Gears slide onto splined shafts in our cutter gearbox, and something must stop them at each end of the splines and pass side force into the bearing. That is this part; 800 a year.

Take the end of the splines as datum. The splines are 40 mm across, and the gears' splined bores open to 40.3 mm. From there a 30 mm ground seat runs outward, and the bearing (30 × 62 × 16) starts 3 mm along it. Only its inner ring, about 42 mm across, may be touched: the seal or cage and the standing outer ring begin just outside. Hard gear shifting pushes with about 0.5 kN. It turns with the shaft, in oil.

Two faces with different jobs make this a stepped ring, 3 mm long in all. Toward the gear it is 50 mm across, which leaves a bearing face over 4 mm wide, inside its chamfer and outside the 40.3 mm spline opening. Toward the bearing the last 1 mm steps down to 39.5 mm, so it touches the inner ring only and holds the wide part 1 mm off the seal and outer ring.

The bore is 30.1 mm and slides freely over the ground seat. The step has about 470 mm² of contact, so 0.5 kN presses with 1 MPa, and plain C45 needs no hardening.

It is turned from tube, parted off and faced. Length matters most, since it sets how far apart the shaft's two bearings sit, and so the shaft's end play in the gearbox, and facing controls it directly. The gears' own end play comes from the length of the splines, since the wide face always lies against their end.

The model, in build123d:

```python
"""Thrust spacer. Lies on a bearing seat against the end of the splines: its wide face stops the gears, its step bears on the inner ring."""

from math import acos, atan2, cos, degrees, dist, radians, sin, tan
from build123d import *

LEAD_IN = 0.8
B6206 = (30, 62, 16)
ABUTMENT_D, ABUTMENT_L = 39.5, 1  # the step that bears on the inner ring of a 6206 or NJ206, clear of seal and cage
DRIVEN_Z = -72
COVER_Z = 75


def polar(radius, angle, centre=(0, 0)):
    return (centre[0] + radius * cos(radians(angle)), centre[1] + radius * sin(radians(angle)))


def heading(a, b):
    return degrees(atan2(b[1] - a[1], b[0] - a[0]))


def closed(edges):
    face = Face(Wire(edges))
    return face if face.normal_at().Z > 0 else -face


def chained(stations):
    """Edges round a loop of stations, each a sharp point or the three points of an arc."""
    edges = []
    for here, following in zip(stations, stations[1:] + stations[:1]):
        if len(here) == 3:
            edges.append(Edge.make_three_point_arc(*here))
        if (Vector(here[-1]) - Vector(following[0])).length > 1e-6:
            edges.append(Edge.make_line(here[-1], following[0]))
    return edges


def outline(*corners):
    """A polygon of corners (u, v) or (u, v, radius)."""
    stations = []
    for k, corner in enumerate(corners):
        here = Vector(*corner[:2])
        if len(corner) == 2 or not corner[2]:
            stations.append([here])
            continue
        back, ahead = ((Vector(*corners[n % len(corners)][:2]) - here).normalized() for n in (k - 1, k + 1))
        half, radius = acos(back.dot(ahead)) / 2, corner[2]
        crown = (back + ahead).normalized() * (radius / sin(half) - radius)
        stations.append([here + back * radius / tan(half), here + crown, here + ahead * radius / tan(half)])
    return closed(chained(stations))


def turned(start, outside, inside=(), edge=LEAD_IN):
    """Half the section of a turned piece from z = start: steps (diameter, up to z), with proud corners chamfered, save those beside a side no longer than 2.2 edges, such as the 1 mm step's."""
    def side(steps):
        starts = [start, *(z for _, z in steps)]
        return [(d / 2, z) for (d, end), begin in zip(steps, starts) for z in (begin, end)]

    points, corners = side(outside) + side(inside or [(0, outside[-1][1])])[::-1], []
    for before, here, after in zip(points[-1:] + points, points, points[1:] + points[:1]):
        proud = (heading(here, after) - heading(before, here)) % 360 < 180
        if edge and proud and here[0] and min(dist(before, here), dist(here, after)) > 2.2 * edge:
            corners += [polar(edge, heading(here, before), here), polar(edge, heading(here, after), here)]
        else:
            corners.append(here)
    return Plane.XZ * outline(*corners)


length = DRIVEN_Z + COVER_Z
with BuildPart() as piece:
    revolve(turned(0, [(50, length - ABUTMENT_L), (ABUTMENT_D, length)], [(B6206[0] + 0.1, length)], 0.5), Axis.Z)

result = piece.part
```
